- One sheet of the outer ring of a servo motor's stator. It closes the magnetic path behind 12 wound teeth and is pushed over them along the axis.
- Teeth: on every 30° from 0°, 11.2 mm wide, flat ends at 55.62 mm from the axis. Each carries up to 1.04 mWb at up to 250 Hz.
- Coils lie between the teeth, out to a flat 54.1 mm from the axis.
- Housing: aluminium, bore 121 ±0.02 mm. It must still grip the ring at 95 °C, with 28.7 N m of peak torque.
- Two 3 mm pins in the housing, at 90° and 180°, reach in to radius 58.4 mm and fix the angle.
- The ring is 69 mm long, and its sheets must hold together as a pack before assembly.
- 4.1 million sheets a year.

At 250 Hz the ring must be laminated, and four million sheets a year belong in a progressive die. I use 0.5 mm M400-50A.

The outside is 121.2 mm, 0.2 over the housing's bore. Heating to 95 °C takes 121 x 11e-6 x 75 = 0.10 mm of it, so the grip stays.

Inside, a flat lies behind each coil, with a notch 1.5 mm deep for each tooth. The notch ends at 55.6 mm, 0.02 less than the tooth, for a light press. Away from the pins' notches the ring is thinnest between two teeth, 4.66 mm. Half a tooth's flux there gives 0.52 mWb / (4.66 x 69 mm²) = 1.6 T, near the steel's knee but still usable.

The pins' notches, 3.1 mm wide and 2.3 mm deep, lie behind teeth, where the flux parts to both sides.

Six half-sheared pegs, 2 mm across, lock each sheet to the next. They stand at radius 57.7 mm, 8° off a tooth's axis, with about 2 mm of steel inside and outside them.

CAD program (CadQuery, mm):

```python
"""Yoke lamination."""

import math
import cadquery as cq

FRAME_BORE = 121
FRAME_SHRINK = 0.2  # the frame goes on at 150 C, and still grips the stator when the motor is hot
STOP_PIN_D = 3
STOP_PIN_ANGLES = (90, 180)
SHEET = 0.5
PEG_D, PEG_H, PEG_PRESS = 2, 0.3, 0.02
TEETH = 12
STATOR_D = FRAME_BORE + FRAME_SHRINK
TOOTH_W = 11.2
YOKE_AT = 54.1
TOOTH_END = 55.6
SLOT_R = 0.5
NOTCH_R = 0.3
STOP_NOTCH_W, STOP_NOTCH_DEPTH = STOP_PIN_D + 0.1, 2.3
YOKE_PEG_AT = 57.7
YOKE_PEG_ANGLE = 8
YOKE_PEGS = 6


def polar(radius, angle):
    return radius * math.cos(math.radians(angle)), radius * math.sin(math.radians(angle))


HALF_SLOT = 180 / TEETH
YOKE_PEG_PLACES = [polar(YOKE_PEG_AT, YOKE_PEG_ANGLE + 360 / YOKE_PEGS * k) for k in range(YOKE_PEGS)]


def yoke_bore():
    """A flat behind each coil, with a notch for its tooth."""
    corner_at = YOKE_AT / math.cos(math.radians(HALF_SLOT))
    corners = [polar(corner_at, HALF_SLOT * (2 * k + 1)) for k in range(TEETH)]

    def at_slot_middle(edge):
        return math.hypot(edge.Center().x, edge.Center().y) > corner_at - 0.01

    flats = cq.Workplane("XY").polyline(corners).close().extrude(SHEET)
    notches = (
        cq.Workplane("XY")
        .polarArray(YOKE_AT, 0, 360, TEETH)
        .rect(2 * (TOOTH_END - YOKE_AT), TOOTH_W)
        .extrude(SHEET)
    )
    bore = flats.union(notches)
    bore = bore.edges("|Z").filter(lambda e: not at_slot_middle(e)).fillet(NOTCH_R)
    return bore.edges("|Z").filter(at_slot_middle).fillet(4 * SLOT_R)


def yoke_outline():
    outline = cq.Workplane("XY").circle(STATOR_D / 2).extrude(SHEET)
    stop_notch = (
        cq.Workplane("XY")
        .box(2 * STOP_NOTCH_DEPTH, STOP_NOTCH_W, 4 * SHEET)
        .edges("|Z")
        .fillet(NOTCH_R)
        .translate((STATOR_D / 2, 0, 0))
    )
    for angle in STOP_PIN_ANGLES:
        outline = outline.cut(stop_notch.rotate((0, 0, 0), (0, 0, 1), angle))
    return outline


pegs = YOKE_PEG_PLACES
peg_recesses = cq.Workplane("XY").pushPoints(pegs).circle(PEG_D / 2).extrude(PEG_H)
peg_bosses = (
    cq.Workplane("XY", origin=(0, 0, SHEET))
    .pushPoints(pegs)
    .circle((PEG_D + PEG_PRESS) / 2)
    .extrude(PEG_H)
)

result = yoke_outline().cut(yoke_bore()).cut(peg_recesses).union(peg_bosses)
```
